In a four-stage gearbox for a small robot car, this double gear takes the drive from one axis and hands it back to the same axis, slower. Heights are from the lower thrust face.

- Runs on a ground steel journal, 2.8 mm across, between thrust faces 6.5 mm apart. Some end play must remain.
- Both mating gears turn on an axis 11.6 mm away. Their pressure angle is 20°.
- Driven by a pinion of 10 teeth, module 0.5, profile shift +0.6, tip 6.5 mm, present up to 2.45 mm; reduction 3.6:1. Below it, other teeth reach up to -0.6 mm.
- Drives a wheel of 22 teeth, module 0.7, profile shift -0.25, tip 16.8 mm, from 4.4 to 6.1 mm; reduction 2:1.
- Stalled load: 7 N on the driven teeth, 15 N on the driving teeth.
- About 890 rpm, greased; 40,000 a year.

The ratios fix 36 teeth for the wheel and 11 for the pinion. Moulding both in one piece of acetal keeps them in line and needs no joint.

The pinion carries the larger force. Over the mating wheel's 1.7 mm face at module 0.7, with a form factor of 0.3, 15 N gives 42 MPa at the root, against a yield of about 65 MPa. The wheel's teeth are 2 mm wide and see 23 MPa. Roots are fully rounded.

The bore is 2.9 mm, 0.1 mm over the journal, and leaves 1.6 mm of wall under the pinion's roots. The gear is 6.2 mm long, so 0.3 mm of end play remains.

A ring 0.6 mm deep thins the wheel between hub and rim, which evens the wall and limits sink. Three gates spread round the flat face help it fill round and true. They end in dimples 0.4 mm deep, so no stub stands out toward the teeth that pass below.

The model, in CadQuery:

```python
"""Second gear, standing on z = 0 with its pinion up.

output_z, inner_shaft_z and second_z are heights in the gearbox, where the lower thrust face is at inner_shaft_z, -1.1 mm.
"""

from math import acos, cos, pi, radians, sin, tan
import cadquery as cq


class Gear:
    def __init__(self, module, teeth, shift, tip_d, root_d):
        self.module, self.teeth, self.shift = module, teeth, shift
        self.tip_d, self.root_d = tip_d, root_d


lead_in, small_lead_in = 0.3, 0.2
pin_play = 0.1
shaft_pin_l, pin_seat = 16.5, 5  # the shaft pin bottoms in both its seats, which sets the second gear's end play
journal_d = 2.8
pressure_angle = 20
root_round = 0.8  # height of the arc in a root, over half the width of the gap
second_wheel = Gear(0.5, 36, -0.55, 19, 16.4)
second_pinion = Gear(0.7, 11, 0.2, 9.45, 6.1)
end_play, rim_w = 0.15, 1.2
second_w = 2
web_depth = 0.6
second_hub_r = 4.9
output_z = 5.4
inner_shaft_z = output_z + 2 * pin_seat - shaft_pin_l
second_z = inner_shaft_z + end_play
gate_r, gate_count = 5.4, 3
dimple_d, dimple_depth = 1.6, 0.4  # each pin gate tears off below the gear's face


def half_tooth(gear, r):
    """Half the angle that an involute tooth takes up at radius r, in radians."""
    alpha = radians(pressure_angle)
    at_r = acos(min(gear.module * gear.teeth / 2 * cos(alpha) / r, 1))
    return (pi / 2 + 2 * gear.shift * tan(alpha)) / gear.teeth + (tan(alpha) - alpha) - (tan(at_r) - at_r)


def spur(gear):
    """An involute gear's outline with fully rounded roots, and a tooth on +x."""
    root_r, tip_r, step = gear.root_d / 2, gear.tip_d / 2, 2 * pi / gear.teeth
    foot_r = root_r + root_round * root_r * (step / 2 - half_tooth(gear, root_r))
    start_r = max(foot_r, gear.module * gear.teeth / 2 * cos(radians(pressure_angle)))
    radii = [start_r + (tip_r - start_r) * (k / 4) ** 1.5 for k in range(5)]

    def point(r, tooth, side):
        angle = tooth * step + side * half_tooth(gear, r)
        return r * cos(angle), r * sin(angle)

    outline = cq.Workplane("XY").moveTo(*point(foot_r, 0, -1))
    for k in range(gear.teeth):
        if start_r > foot_r:
            outline = outline.lineTo(*point(start_r, k, -1))
        outline = (
            outline.spline([point(r, k, -1) for r in radii[1:]], includeCurrent=True)
            .threePointArc(point(tip_r, k, 0), point(tip_r, k, 1))
            .spline([point(r, k, 1) for r in radii[-2::-1]], includeCurrent=True)
        )
        if start_r > foot_r:
            outline = outline.lineTo(*point(foot_r, k, 1))
        outline = outline.threePointArc(point(root_r, k + 0.5, 0), point(foot_r, k + 1, -1))
    return outline.close()


def turned(*corners):
    """A solid turned about the z axis, from the corners (r, z) of half its section."""
    return cq.Workplane("XZ").polyline(corners).close().revolve(360, (0, 0, 0), (0, 1, 0))


def bore(d, height, chamfer_low):
    """A hole of diameter d up from z = 0, with a lead-in at its lower mouth."""
    r = d / 2
    return turned((0, 0), (r + chamfer_low, 0), (r, chamfer_low), (r, height), (0, height))


def gate_dimples():
    """The hollows in a gear's flat face in which its pin gates end."""
    dimple = cq.Solid.makeCone(dimple_d / 2, dimple_d / 2 - small_lead_in, dimple_depth)
    return cq.Workplane("XY").polarArray(gate_r, 0, 360, gate_count).eachpoint(lambda loc: dimple.moved(loc))


def web_recess(wheel, hub_r, width):
    """The ring that thins a wheel between hub and rim."""
    rim_r = wheel.root_d / 2 - rim_w
    return turned((hub_r, width), (hub_r + lead_in, width - web_depth), (rim_r - lead_in, width - web_depth), (rim_r, width))


height = output_z - end_play - second_z

result = (
    spur(second_wheel)
    .extrude(second_w)
    .cut(web_recess(second_wheel, second_hub_r, second_w))
    .union(spur(second_pinion).extrude(height))
    .cut(bore(journal_d + pin_play, height, chamfer_low=lead_in))
    .cut(gate_dimples())
)
```
